- The job: keep a robot arm's upper arm at its distance from the shoulder bearing, and keep crumbs and swarf out of that bearing.
- Datum: the arm's side face, at 0 along the shoulder axis.
- The arm has a Ø30 boss, 8 mm long, on which the part sits; the two turn together.
- Bearing 30 × 42 × 7: its face is at 10 mm, flush with a fixed upright. The inner ring may be touched up to Ø34; the outer ring and the upright stand still.
- A pulley's hub, also Ø30, comes through the bearing and ends at 8.3 mm, so it reaches 1.7 mm into the part. It turns with the arm.
- Three M3 screws squeeze the part between arm and inner ring with about 900 N in all.
- Free space round it: 30 mm radius.
- Classroom air, 30 °C; 20 a year.

A spacer and a shield are both needed in the same 10 mm, so one ring does both. It is a solid PETG print, standing on its arm end.

The bore is 30.3 mm, an easy fit on the boss. The body is Ø36. At the bearing end only a land up to Ø34 stands proud, so it presses on the inner ring alone. After the lead-in chamfer that land measures about 148 mm², and 900 N gives 6 MPa, which solid PETG carries.

Toward the bearing the ring widens to Ø44 and covers the 42 mm outer ring. This shield stays 0.6 mm clear of the bearing and the upright, close enough to keep crumbs out without rubbing. It widens at about 45°, so it prints without supports.

The model, in CadQuery:

```python
"""Shoulder collar. Stands between the arm and the inner ring, and shields the bearing."""

import cadquery as cq

RELIEF = 0.3  # play of the bore on the boss, on the diameter
LEAD = 0.4  # lead-in chamfers
B6806 = (30, 42, 7)
LAND = 34  # shoulder that touches the inner ring only
UPRIGHT_IN = 20
ARM_FAR = 10

bore_r, land, shield, length = (B6806[0] + RELIEF) / 2, LAND / 2, B6806[1] / 2 + 1, UPRIGHT_IN - ARM_FAR

collar = (
    cq.Workplane("XZ")
    .polyline([
        (bore_r + LEAD, 0),
        (shield - 4, 0),
        (shield - 4, length - 6.4),
        (shield, length - 2.2),
        (shield, length - 0.6),
        (land + 0.6, length - 0.6),
        (land, length),
        (bore_r + LEAD, length),
        (bore_r, length - LEAD),
        (bore_r, LEAD),
    ])
    .close()
    .revolve(360, (0, 0, 0), (0, 1, 0))
)

result = collar
```
